- Keeps fingers and drips out of a turning coupling, and drips off the motor beside it. Liquid joints lie overhead.
- Datum: the outer face of the pump's end plate, and the shaft axis; mm throughout.
- Coupling housing: 0 to 44 along the axis, 60 wide, flat top 31.5 above the axis. Two open 6 mm holes in that top, on the centre line at 7.8 and 27.8, must be covered.
- M4 threads in the same top: at 12, offset 14 to the front, and at 32, offset 14 to the rear.
- Motor: 44 to 120 along the axis, 57 square, warm in use.
- The motor's lead leaves its rear side at 101.8. The outlet there stands 3 proud and reaches 6 above the axis.
- Removed only to reach the coupling. 200 a year.

One roof can do both jobs, because the holes and the motor lie in one line. It is a channel of 1.5 mm steel, laser-cut, folded twice, deburred and zinc-plated.

It runs from 1 to 126 mm. That covers both holes and overhangs the motor's far end by 6 mm, so water drips past it. It lies flat on the housing, whose top is 3 mm higher than the motor, so air passes between roof and motor.

The roof is 76 mm wide. Its skirts hang 8 mm clear of the motor's sides, and 5 mm clear of the lead's outlet. They are 20 mm deep and end 13 mm above the axis, which leaves 7 mm over the outlet for the lead to pass below.

Two 4.5 mm holes match the housing's threads. They lie on opposite sides of the centre line, so two screws are enough to stop the guard from twisting.

CAD program (OpenSCAD, mm):

```openscad
/*
Coupling guard. It shuts the holes over the coupling's set screws, and roofs the motor against drips from the ports.

It is drawn where it sits in the instrument: X runs along the shaft toward the motor, Y to the rear and Z up.
The datum, where the shaft axis meets the end plate's outer face, lies at (172.2, 80, 76).
*/

$fn = 96;
eps = 0.01;

SHEET = 1.5;
BEND_R = 2;
FOOT_H = 7;
BASE_T = 3;
FLOOR = FOOT_H + BASE_T;
CLEAR_4 = 4.5;
CHANNELS = 8;
PUMP_X = 116;
PUMP_Y = 80;
PUMP_Z = FLOOR + 66;
CASSETTE_PITCH = 10;
BAY = CHANNELS * CASSETTE_PITCH + 0.4;
PLATE_T = 16;
HEAD_L = BAY + 2 * PLATE_T;
HOUSING_W = 60;
HOUSING_L = 44;
MOTOR_SIZE = 57;
MOTOR_L = 76;
HOUSING_X = PUMP_X + HEAD_L / 2;
HOUSING_TOP = HOUSING_W - MOTOR_SIZE / 2;
MOTOR_X = HOUSING_X + HOUSING_L;
GUARD_XS = [HOUSING_X + 1, MOTOR_X + MOTOR_L + 6];
GUARD_W = 76;
GUARD_SKIRT = 20;
GUARD_TOP = PUMP_Z + HOUSING_TOP + SHEET;
GUARD_SCREWS = [[HOUSING_X + 12, PUMP_Y - 14], [MOTOR_X - 12, PUMP_Y + 14]];

// A rectangle centred on x = 0, with its two upper corners rounded.
module hat(width, low, high, radius) {
    hull() {
        translate([-width / 2, low])
            square([width, high - radius - low]);
        for (side = [-1, 1])
            translate([side * (width / 2 - radius), high - radius])
                circle(r = radius);
    }
}

// The section of the folded sheet.
module folded() {
    difference() {
        hat(GUARD_W, GUARD_TOP - GUARD_SKIRT, GUARD_TOP, BEND_R + SHEET);
        hat(GUARD_W - 2 * SHEET, GUARD_TOP - GUARD_SKIRT - eps, GUARD_TOP - SHEET, BEND_R);
    }
}

// Holes down through the sheet from height top.
module drill(top, places, diameter, depth) {
    for (p = places)
        translate([p[0], p[1], top - depth - eps])
            cylinder(d = diameter, h = depth + 2 * eps);
}

module guard() {
    difference() {
        translate([GUARD_XS[0], PUMP_Y, 0])
            rotate([90, 0, 90])
                linear_extrude(height = GUARD_XS[1] - GUARD_XS[0])
                    folded();
        drill(GUARD_TOP, GUARD_SCREWS, CLEAR_4, SHEET);
    }
}

guard();
```
